A 6.7 mm round supply lead enters an outdoor charging dock, and a pull of 100 N on it must not reach the terminals behind. Design the piece that holds it down. The lead lies across two ribs, 4 mm apart, between two screw bosses whose centres are 18 mm apart. The boss tops are 5.5 mm above the ribs, and the lead may be squeezed by 1.2 mm. The bosses take 2.9 × 9.5 mm thread-forming screws and are 7.4 mm deep. A rubber grommet begins 9 mm from the line of the screws. 20,000 a year are needed.

A straight bar across the two bosses is enough, because their height already sets the bite.

With friction of 0.5 above and below the lead, holding 100 N takes about 100 N of clamping. In the middle of the 18 mm span the bar sees 100 × 18 / 4 = 450 N mm. At 8 mm wide and 3.5 mm thick that is about 28 MPa, which glass-filled PA6 carries even when damp; an unfilled plastic would creep more under the steady load.

Once the bar sits on the bosses, the screws cannot press the lead any harder. The clamping is what the lead gives back at 1.2 mm of squeeze; it depends on the sheath, which slackens with time, and is not yet known. A clamped sample of the lead must therefore hold 100 N, both fresh and after some weeks in the warmth, before the mould for the bar is cut. If it slips, the bosses cannot be lowered, because the lead may be squeezed no further; more ribs under a wider bar must then grip a greater length of it. If the lead presses back with more than 100 N, the stress in the bar rises in proportion.

The bar is 26 mm long with rounded ends, so 4 mm remains beyond each hole centre. It reaches 4 mm toward the grommet, well short of the 9 mm available. The 3.3 mm holes clear the screws, which still enter the bosses by 6 mm. It is moulded with 1° of draft and a flat underside.

The model, in build123d:

```python
"""Cord clamp."""

import math
from build123d import *

def tan(degrees):
    return math.tan(math.radians(degrees))


def pair(*points):
    """Each point and its twin on the other side."""
    return [(side * p[0], *p[1:]) for p in points for side in (1, -1)]


def whole(half):
    """An outline from the corners of its half at positive x, given in order of rising y."""
    return list(half) + [(-c[0], *c[1:]) for c in half[::-1] if c[0]]


def oblong(width, y0, y1, radius):
    return whole([(width / 2, y0, radius), (width / 2, y1, radius)])


SMALL_CLEAR = 3.3
CLAMP_X = 9
CLAMP_T = 3.5


def inset(corners, by):
    """The corners (x, y, radius) of an anticlockwise outline, moved inward."""
    out = []
    for before, here, after in zip(corners[-1:] + corners[:-1], corners, corners[1:] + corners[:1]):
        a, b = (Vector(*here[:2]) - Vector(*before[:2])).normalized(), (Vector(*after[:2]) - Vector(*here[:2])).normalized()
        spot = Vector(*here[:2]) + Vector(-a.Y - b.Y, a.X + b.X) * (by / (1 + a.dot(b)))
        radius = here[2] if len(here) > 2 else 0
        out.append((spot.X, spot.Y, radius and max(radius - math.copysign(1, a.cross(b).Z) * by, 0.4)))
    return out


def outline(corners, plane=Plane.XY):
    """A closed wire through corners (x, y) or (x, y, radius)."""
    ends, edges = [], []
    for before, here, after in zip(corners[-1:] + corners[:-1], corners, corners[1:] + corners[:1]):
        at, radius = Vector(*here[:2]), here[2] if len(here) > 2 else 0
        a, b = (Vector(*before[:2]) - at).normalized(), (Vector(*after[:2]) - at).normalized()
        half = math.acos(max(a.dot(b), -1)) / 2
        run = radius / math.tan(half)
        ends.append((at + a * run, radius and at + (a + b).normalized() * (radius / math.sin(half) - radius), at + b * run))
    for (start, crown, end), following in zip(ends, ends[1:] + ends[:1]):
        if isinstance(crown, Vector):
            edges.append(Edge.make_three_point_arc(start, crown, end))
        edges.append(Edge.make_line(end, following[0]))
    return plane.from_local_coords(Wire(edges))


def block(corners, z0, z1, draft=0.0, plane=Plane.XY):
    """An outline drawn at z0 and extruded to z1, narrowing by the draft."""
    if not draft:
        return Solid.extrude(Face(outline(corners, plane.offset(z0))), plane.z_dir * (z1 - z0))
    return Solid.make_loft([outline(corners, plane.offset(z0)), outline(inset(corners, abs(z1 - z0) * tan(draft)), plane.offset(z1))], ruled=True)


with BuildPart() as bar:
    add(block(oblong(2 * CLAMP_X + 8, -4, 4, 3.5), 0, CLAMP_T, 1))
    with Locations(*pair((CLAMP_X, 0))):
        Hole(SMALL_CLEAR / 2)

result = bar.part
```
